Between a strain wave gear and the next link of a robot arm sits this flange. It also closes the gear's grease room. Heights are from the gear's output face, positive into the gear.
- Gear: output ring 70 mm across, with 12 M3 screws on a 62 mm circle, the first 15° from x. An O-ring in its face at 27.65 mm radius needs a flat to seal on.
- The gear's hub, 28.6 mm across, spins at 2,270 rpm and ends at -2.7 mm.
- A cable tube with a 16.04 mm seat is pressed in from the gear side. Its collar stops at -4 mm.
- Next link: a sleeve with an 82 mm bore and its floor at -16.5 mm. It has 16 radial M3 screws at -5.75 mm, the first 11.25° from x, and an M3 index screw on +x at -13.25 mm.
- Peak torque 107 Nm.
- Two per arm, 2,000 a year.

Gear pilot, tube seat and spigot must share one axis, so the flange is turned from 6061-T6 bar, then drilled, slotted and anodised.

A plate 3.5 mm thick takes the 12 gear screws and seals on the O-ring. At 107 Nm each screw carries 107 / (0.031 × 12) = 288 N. A 3 mm collar fits over the gear's output ring with 0.02 mm a side and centres it.

The outer wall becomes the spigot, 81.92 mm across and about 6 mm thick, so the radial M3 screws have thread enough; they carry 163 N each. A slot 3.6 mm wide in its end clears the index screw.

In the middle a recess 30 mm across and 4 mm deep lets the hub spin with 0.7 mm round it and 1.3 mm in front. Behind the recess a 16 mm bore, 7 mm long, grips the tube with 0.04 mm of interference.

The model, in CadQuery:

```python
"""Output flange 20."""

import math
import cadquery as cq

LEAD_IN = 0.5
PLAY, SEAM_PLAY = 0.02, 0.04  # a side, off a pilot and off a seam's spigot
M3_CLEAR = 3.4
BAND = 10
SEAM_SCREW_AT = 4.25

# the seam: a spigot in a sleeve; the index lies on its +x
seam_r, seam_bore, seam_depth, seam_screws = 41, 35, 16.5, 16
slot_w, slot_l = 3.6, 8

HUB_WALL = 1.3
FLANGE_PLATE, FLANGE_COLLAR, RECESS, RECESS_GAP, RECESS_WALL = 3.5, 3, 4, 0.7, 2  # the cam's hub turns in a recess of the output flange
HUB_END, TUBE_HUB_WALL = -11, 2.5
CABLE_TUBE_WALL = 0.5
TUBE_SEAT_WALL = 1

bolts = 12
spline_r = 35
output_r = 31
tube_d = 15
tube_seal_d = 26

cam_hub_r = tube_seal_d / 2 + HUB_WALL
recess_r = cam_hub_r + RECESS_GAP
tube_bore_r = tube_d / 2 - CABLE_TUBE_WALL
tube_seat_r = tube_bore_r + TUBE_SEAT_WALL


def chamfered(corners):
    """The points of an outline whose corners are (r, z), or (r, z, chamfer)."""
    points = []
    for before, here, after in zip([corners[-1], *corners], corners, [*corners[1:], corners[0]]):
        if len(here) == 3:
            for other in (before, after):
                share = here[2] / math.dist(here[:2], other[:2])
                points.append((here[0] + (other[0] - here[0]) * share, here[1] + (other[1] - here[1]) * share))
        else:
            points.append(here[:2])
    return points


def flange_outline():
    """From the hub's end through the tube's seat and the recess, over the gear side and the spigot, into the dish and round the hub."""
    collar_r, hub_r, boss_r, boss_end = spline_r + 2.5, tube_seat_r + TUBE_HUB_WALL, recess_r + RECESS_WALL, -RECESS - RECESS_WALL
    return [(tube_seat_r, HUB_END), (tube_seat_r, -RECESS, 0.3), (recess_r, -RECESS), (recess_r, 0, 0.3), (spline_r + PLAY, 0),
            (spline_r + PLAY, FLANGE_COLLAR, LEAD_IN), (collar_r, FLANGE_COLLAR), (collar_r, 0), (seam_r - SEAM_PLAY, 0, LEAD_IN), (seam_r - SEAM_PLAY, -seam_depth, LEAD_IN),
            (seam_bore, -seam_depth, LEAD_IN), (seam_bore, -FLANGE_PLATE), (boss_r, -FLANGE_PLATE), (boss_r, boss_end), (hub_r, boss_end), (hub_r, HUB_END)]


flange = (
    cq.Workplane("XZ")
    .polyline(chamfered(flange_outline()))
    .close()
    .revolve(360, (0, 0, 0), (0, 1, 0))
)

# bolt holes through the plate
bolt_holes = (
    cq.Workplane("XY")
    .polarArray(output_r, 180 / bolts, 360, bolts)
    .circle(M3_CLEAR / 2)
    .extrude(-FLANGE_PLATE)
)
flange = flange.cut(bolt_holes)

# screw holes across the spigot
screw_hole = (
    cq.Workplane("YZ", origin=(seam_bore - 0.5, 0, SEAM_SCREW_AT - BAND))
    .circle(3 / 2)
    .extrude(seam_r - seam_bore + 0.8)
)
for k in range(seam_screws):
    flange = flange.cut(screw_hole.rotate((0, 0, 0), (0, 0, 1), 360 / seam_screws * (k + 0.5)))

# index slot in the spigot's end
slot = (
    cq.Workplane("XY")
    .box(seam_r - seam_bore + 1, slot_w, slot_l, centered=(True, True, False))
    .translate(((seam_r + seam_bore) / 2, 0, -seam_depth))
)

result = flange.cut(slot)
```
